- Front half of the right arm of a 200 mm toy robot for toddlers. The arm hangs with a closed fist, and a child turns it all the way round at the shoulder.
- Datum: the shoulder axis where it leaves the torso. The axis lies in the arm's seam plane and points outward, 18 degrees below level.
- The torso's wall there is 2 mm thick with a 14.25 mm hole. It closes round the arm from front and rear. Behind the wall an O-ring of 14 x 1.5 mm needs 1.2 mm of axial room; the cavity takes a flange up to 19.6 mm across.
- A rear half meets this one on the seam. Two 2.6 x 8 mm tapping screws come through it from behind.
- The datum is 56 mm from the axis about which the torso whirls; hanging, the arm stays within 100 mm of that axis. The thighs reach 44 mm from the same axis, and the hanging arm must clear them as it whirls past.
- Load: 70 N outward at the fist, 70 mm below the datum.
- Indoor use; 60,000 a year.

The shoulder decides the structure, and the fist the look and the room beside the thighs. Each arm half carries half of a 14 mm peg with 19 mm flanges. When the torso closes, the flanges trap its wall and the O-ring between them, so the arm needs no shoulder screw.

The hanging fist comes nearest the axis of the whirl 64 mm below the datum. It is 44.1 mm out there and the thighs 42.8 mm, which leaves 1.3 mm. The thumb comes to 49.3 - 4.8 = 44.5 mm, and raised beads on the thighs to 43.4 mm at its height, which leaves 1.1 mm. The thighs' full 44 mm lies 57 mm below the datum, where the arm is over 45 mm out. So the arm clears them, but its inner side has only about 1 mm to spare and must not grow.

The peg is a tube with 1.8 mm walls. A 70 N pull gives 70 x 70 = 4,900 N mm on a section modulus of 187 mm³, or 26 MPa, which ABS bears. Both halves share this load without help from the seam, because the pull lies in the seam's plane.

The half is injection moulded and parts on the seam. Sleeve, forearm, fingers and thumb all lean in from there, so no slide is needed. Two cored bosses take the screws' threads, one in the upper arm and one in the fist. Their tips enter the rear half by 1 mm and line the two up. Panel lines 0.4 mm deep are formed by ridges in the mould.

The model, in CadQuery:

```python
"""Right arm front.

It stands in the robot's frame: the origin is on the floor, z points up along the axis of the whirl, and the robot faces -y.
The arm is drawn for the left side (+x) and mirrored at the end, so the brief's datum lies at (-56.4, 0, 115.7).
"""

import math
import cadquery as cq

WALL = 2
LIMB_WALL = 1.8
DRAFT, PIN_DRAFT = 0.8, 0.6
WINDOW_DRAFT = 1
LINE_W, LINE_DEEP = 0.7, 0.4  # engraved panel lines
BIG = (2.6, 8, 4.9, 2.16, 2)
SPIGOT = 1  # a boss enters its mate so far


def centred(*rows):
    """Rows (height, half width, half depth, fullness) of a body that is symmetric both ways."""
    return tuple((z, -w, w, -d, d, n) for z, w, d, n in rows)


def across(*rows):
    """Rows (height, inner x, outer x, half depth, fullness) of a body that parts into front and rear."""
    return tuple((z, x0, x1, -d, d, n) for z, x0, x1, d, n in rows)


SHOULDER_AT = (56.4, 0, 115.7)
SHOULDER_TILT = 18
SLEEVE = centred((-20, 3, 2.5, 2), (-18.5, 11, 9.5, 2), (-10, 18.3, 15, 2.1), (-3, 19.3, 15.6, 2.1), (3, 19, 15, 2.1))
UPPER_ARM = across((-29.5, -11, -6, 2.5, 2), (-28, -19, 0, 9.5, 2), (-19, -25, 11.5, 16, 2.1), (-8, -22, 17.5, 17, 2.1), (0.5, -18, 18.5, 15.5, 2.1), (3.5, -10, 11, 9, 2.1), (4, -2, 3, 2, 2))
FOREARM = across((-36, -20, -2, 13, 2.4), (-23, -23.5, 9, 16, 2.4), (-12, -23, 17, 17.5, 2.4), (-3, -21.5, 20, 18, 2.4), (0.4, -20, 20, 17.3, 2.4), (2, -12, 12, 11, 2.3))
FIST = across((45.8, 53, 66, 2.5, 2.4), (46.6, 45.5, 74, 11, 2.7), (52, 43.5, 76.5, 13.5, 2.7), (60, 46, 76.3, 12.8, 2.6), (66, 52.5, 75, 11, 2.4), (74, 54, 75, 10.5, 2.3))
SLEEVE_AT, UPPER_ARM_AT, FOREARM_AT = (SHOULDER_AT[0], SHOULDER_AT[2], 90 - SHOULDER_TILT), (63, 110, 45), (68, 91, 12)
WRIST_EDGE = ((40, 68.4), (52, 68.4), (60, 68.4), (64.5, 66.5), (68, 60), (71.5, 60), (77, 63), (90, 69))
FINGERS = ((49.8, 48.6, 5, 9), (56.5, 46.8, 4.6, 10), (63.3, 46.8, 4.4, 10), (69.3, 48.2, 4.2, 8.5))  # x, z, radius, half length
THUMB = (49.3, 61.3, 4.8, 13)
ARM_RINGS, ARM_RING_D = ((76.3, 106.3), (77, 98.7)), 6
SLEEVE_LINE = ((55.5, 101.5), (62, 108), (66.5, 117), (67.8, 128))
WRIST_LINE = ((68, 63.4), (69.5, 66.5), (71, 69.4), (75, 70.6), (79, 71.4))
KNUCKLE_LINES = (((55.3, 66), (53.5, 61.5), (51.6, 56.5), (55.5, 53.4), (63, 50.7), (72.5, 50.6)), ((49.6, 55.4), (54.2, 51.3), (63, 48.5), (71.5, 48.5)))
THUMB_LINE = ((47.7, 58.6), (47.2, 61.3), (47.7, 64))
PEG_D = 14
PEG_FLANGE_D = 19
RING_ROOM = 1.2
ARM_SCREWS = [(68, 108), (63, 62)]


def running(steps):
    """The running total of the steps, from 0."""
    run = [0.0]
    for step in steps:
        run.append(run[-1] + step)
    return run


def piece(run, s):
    """The index of the step in which the total reaches s."""
    return min(sum(r <= s for r in run), len(run) - 1) - 1


def section(z, x0, x1, y0, mid, n, slope):
    """The front outline at height z: x0 to x1 wide at y = mid, and out to y0. n: 2 an ellipse, 4 nearly square. It leans in by slope."""
    x, half_width, high = (x0 + x1) / 2, (x1 - x0) / 2, y0 - mid
    lean = min(slope * abs(high), 0.6 * half_width)
    turns = [k * math.pi / 200 for k in range(201)]
    rise = [abs(math.sin(t)) ** (2 / n) if 0 < k < 200 else 0 for k, t in enumerate(turns)]
    fine = [(x + (half_width - lean * r) * math.copysign(abs(math.cos(t)) ** (2 / n), math.cos(t)), high * r) for t, r in zip(turns, rise)]
    run = running(math.dist(a, b) for a, b in zip(fine, fine[1:]))
    inner = []
    for k in range(1, 12):
        s = run[-1] * k / 12
        i = piece(run, s)
        inner.append([a + (b - a) * (s - run[i]) / (run[i + 1] - run[i]) for a, b in zip(fine[i], fine[i + 1])])
    points = [cq.Vector(u, mid + v, z) for u, v in (fine[0], *inner, fine[-1])]
    ways = [cq.Vector(-lean, way * high, 0).normalized() * (run[-1] / 12) for way in (1, -1)]
    outline = cq.Edge.makeSpline(points, tangents=ways, parameters=[float(k) for k in range(13)], scale=False)
    return cq.Wire.assembleEdges([outline, cq.Edge.makeLine(cq.Vector(x0, mid, z), cq.Vector(x1, mid, z))])


def rounded(nodes, times):
    """The fair curve that the nodes control: every corner between two of them is rounded off."""
    for _ in range(times):
        nodes = [nodes[0], *([u + (v - u) * t for u, v in zip(a, b)] for a, b in zip(nodes, nodes[1:]) for t in (0.25, 0.75)), nodes[-1]]
    return nodes


def fair(rows, count):
    """Sections along the rounded rows, closer together at the ends, each with its rate of change."""
    rows = rounded(rows, 5)
    run = running(math.hypot(b[0] - a[0], *((v - u) / 2 for u, v in zip(a[1:5], b[1:5]))) for a, b in zip(rows, rows[1:]))
    sections = []
    for k in range(count):
        t = k / (count - 1)
        s = run[-1] * (t - 0.11 * math.sin(2 * math.pi * t))
        i = piece(run, s)
        row = [u + (v - u) * (s - run[i]) / (run[i + 1] - run[i]) for u, v in zip(rows[i], rows[i + 1])]
        sections.append((row, [v - u for u, v in zip(rows[i], rows[i + 1])]))
    return sections


def inset(row, rate, wall):
    """The section of the surface that lies wall inside this one."""
    leans = [math.atan2(rate[i] * (-1 if i % 2 else 1), rate[0]) for i in range(1, 5)]
    shift = math.sin(sum(leans) / 4)
    steps = [wall * max(1 - shift * math.sin(t), 0) / max(math.cos(t), 0.2) for t in leans]
    return [row[0] + wall * shift, *(row[i] + steps[i - 1] * (1 if i % 2 else -1) for i in range(1, 5)), row[5]]


def body(rows, wall, at=(0, 0, 0), count=20, draft=1.5):
    """The front half of a smooth solid along rows (height, two edges on the parting, two across it, fullness).
    wall: so far inside the skin; a room reaches a little past the parting. at: x, z and tilt of the rows' origin."""
    wires = []
    mid = 0.2 * bool(wall)
    for row, rate in fair(rows, count):
        z, x0, x1, y0, _, n = inset(row, rate, wall)
        steep = min(math.hypot(1, max(abs(rate[1]), abs(rate[2])) / max(rate[0], 1e-6)), 4)
        if min(x1 - x0, 2 * (mid - y0)) > 1:
            wires.append(section(z, x0, x1, y0, mid, n, math.tan(math.radians(draft)) * steep))
    x, z, tilt = at
    return cq.Solid.makeLoft(wires).moved(cq.Location((x, 0, z), (0, 1, 0), -tilt))


def growth(tip, root, draft):
    return abs(root - tip) * math.tan(math.radians(draft))


def peg(at, d, tip, root, draft=DRAFT):
    """A round boss along y, or the pin that makes a hole."""
    x, z = at
    return cq.Solid.makeCone(d / 2, d / 2 + growth(tip, root, draft), abs(root - tip), cq.Vector(x, tip, z), cq.Vector(0, root - tip, 0))


def curve(nodes, grow, y):
    """A rounded open line, moved to the right of its run by grow."""
    points, moved = rounded(nodes, 2), []
    for k, (u, v) in enumerate(points):
        a, b = points[max(k - 1, 0)], points[min(k + 1, len(points) - 1)]
        moved.append(cq.Vector(u + grow * (b[1] - a[1]) / math.dist(a, b), y, v - grow * (b[0] - a[0]) / math.dist(a, b)))
    return cq.Edge.makeSpline(moved, parameters=running(math.dist(a, b) for a, b in zip(points, points[1:])))


def below(edge, tip, root, lift=0.0, draft=WINDOW_DRAFT):
    """All that lies under a rounded edge line, which rises by its draft toward root."""
    wires = []
    for y, up in ((tip, lift), (root, lift + growth(tip, root, draft))):
        line = curve([(u, v + up) for u, v in edge], 0, y)
        corners = [line.endPoint(), cq.Vector(edge[-1][0], y, -20), cq.Vector(edge[0][0], y, -20), line.startPoint()]
        wires.append(cq.Wire.assembleEdges([line, *(cq.Edge.makeLine(a, b) for a, b in zip(corners, corners[1:]))]))
    return cq.Solid.makeLoft(wires, True)


def stroke(nodes, tip, root, wide=LINE_W):
    """A narrow blade along an open line."""
    a, b = (curve(nodes, g, tip) for g in (wide / 2, -wide / 2))
    outline = cq.Wire.assembleEdges([a, cq.Edge.makeLine(a.endPoint(), b.endPoint()), b, cq.Edge.makeLine(b.startPoint(), a.startPoint())])
    return cq.Solid.extrudeLinear(outline, [], cq.Vector(0, root - tip, 0))


def ring(at, d, tip, root, wide=LINE_W):
    x, z = at
    return cq.Workplane("XZ", origin=(x, root, z)).circle((d + wide) / 2).circle((d - wide) / 2).extrude(root - tip).val()


def turned(profile, plane):
    """A body of revolution about the plane's normal, from points (radius, height)."""
    return cq.Workplane("XZ").polyline(profile).close().revolve(360, (0, 0), (0, 1)).val().moved(cq.Location(plane))


def half(solid, past=0.0):
    """What lies in front of the seam y = 0."""
    return solid.intersect(cq.Solid.makeBox(400, 200 + past, 300, cq.Vector(-200, -200, -50)))


def beyond(plane, height):
    """All above a height on the plane, with the face drafted for the front half."""
    start = plane.origin + plane.zDir * height
    return (
        cq.Workplane(cq.Plane(start, plane.xDir, plane.zDir))
        .box(140, 140, 60, centered=(True, True, False))
        .rotate(start, start + plane.zDir.cross(cq.Vector(0, -1, 0)), WINDOW_DRAFT)
    )


def nut_boss(at, screw, tip, root):
    """A boss that a tapping screw cuts its thread in, cored down to the wall."""
    return peg(at, 2.15 * screw[0], tip, root).cut(peg(at, screw[4] + 0.1, tip, root, -PIN_DRAFT))


def spigot(at, screw):
    """The end of such a boss, which enters the other shell and sets the two in line."""
    d, low, top = 1.85 * screw[0], -0.5, SPIGOT
    h = top - low
    plane = cq.Plane((at[0], low, at[1]), (1, 0, 0), (0, 1, 0))
    return turned([(screw[4] / 2 + 0.08, 0), (d / 2, 0), (d / 2, h - 0.25), (d / 2 - 0.25, h), (screw[4] / 2 + 0.12, h)], plane)


SHOULDER_WAY = cq.Vector(math.cos(math.radians(SHOULDER_TILT)), 0, -math.sin(math.radians(SHOULDER_TILT)))
SHOULDER = cq.Plane(SHOULDER_AT, (0, 1, 0), SHOULDER_WAY)
TORSO_WARD = cq.Plane(SHOULDER_AT, (0, 1, 0), SHOULDER_WAY * -1)


def digit(x, z, radius, length, wall):
    """Half of a curled finger or of the thumb."""
    r, h, past = radius - wall, length - wall, 0.2 * bool(wall)
    part = (
        cq.Workplane("XZ")
        .moveTo(r, -past)
        .bezier([(0.98 * r, 0.55 * h), (0.6 * r, 0.97 * h), (0.12 * r, h)], includeCurrent=True)
        .lineTo(0, h)
        .lineTo(0, -past)
        .close()
        .revolve(360, (0, 0), (0, 1))
    )
    return part.val().moved(cq.Location(cq.Plane((x, 0, z), (0.3, 0, 1), (0, -1, 0))))


def arm_peg(wall):
    """Turns in the torso's wall."""
    r, rim, neck = PEG_D / 2, PEG_FLANGE_D / 2, -WALL - RING_ROOM
    if wall:
        return cq.Workplane(SHOULDER).workplane(offset=neck - 4).circle(r - wall).extrude(8 - neck).val()
    return turned([(0, neck - 2.2), (rim, neck - 1.6), (rim, neck - 0.15), (r, neck), (r, 0.03), (rim, 0.2), (rim, 1.5), (0, 1.5)], SHOULDER)


def sleeve(wall):
    return body(SLEEVE, wall, SLEEVE_AT, 12)


def upper_arm(wall):
    return body(UPPER_ARM, wall, UPPER_ARM_AT, 16)


def forearm(wall):
    return body(FOREARM, wall, FOREARM_AT, 18)


def fist(wall):
    return body(FIST, wall, count=16)


def thumb(wall):
    return digit(*THUMB, wall)


def arm_skin(wall):
    past = 0.2 * bool(wall)
    details = [half(arm_peg(wall), past), thumb(wall), *(digit(*finger, wall) for finger in FINGERS)]
    return (
        cq.Workplane(obj=sleeve(wall))
        .union(cq.Workplane(obj=upper_arm(wall)))
        .cut(beyond(TORSO_WARD, -0.3 - wall))
        .union(cq.Workplane(obj=forearm(wall).cut(below(WRIST_EDGE, 1, -25, wall))))
        .union(cq.Workplane(obj=fist(wall)))
        .union(cq.Workplane().newObject(details))
    )


def arm_shell():
    inward, reach = cq.Location((0, LINE_DEEP, 0)), (-22, -3)
    room = arm_skin(LIMB_WALL).cut(cq.Workplane().newObject([nut_boss(at, BIG, 1, -25) for at in ARM_SCREWS]))
    lines = (
        (sleeve, [stroke(SLEEVE_LINE, *reach)]),
        (upper_arm, [ring(at, ARM_RING_D, *reach) for at in ARM_RINGS]),
        (forearm, [stroke(WRIST_LINE, *reach)]),
        (fist, [stroke(line, *reach) for line in KNUCKLE_LINES]),
        (thumb, [stroke(THUMB_LINE, *reach)]),
    )
    engraving = []
    for surface, blades in lines:
        floor = surface(0).moved(inward)
        engraving += [blade.cut(floor) for blade in blades]
    return (
        arm_skin(0)
        .cut(cq.Workplane().newObject(engraving))
        .cut(room)
        .union(cq.Workplane().newObject([spigot(at, BIG) for at in ARM_SCREWS]))
    )


result = arm_shell().mirror("YZ")
```
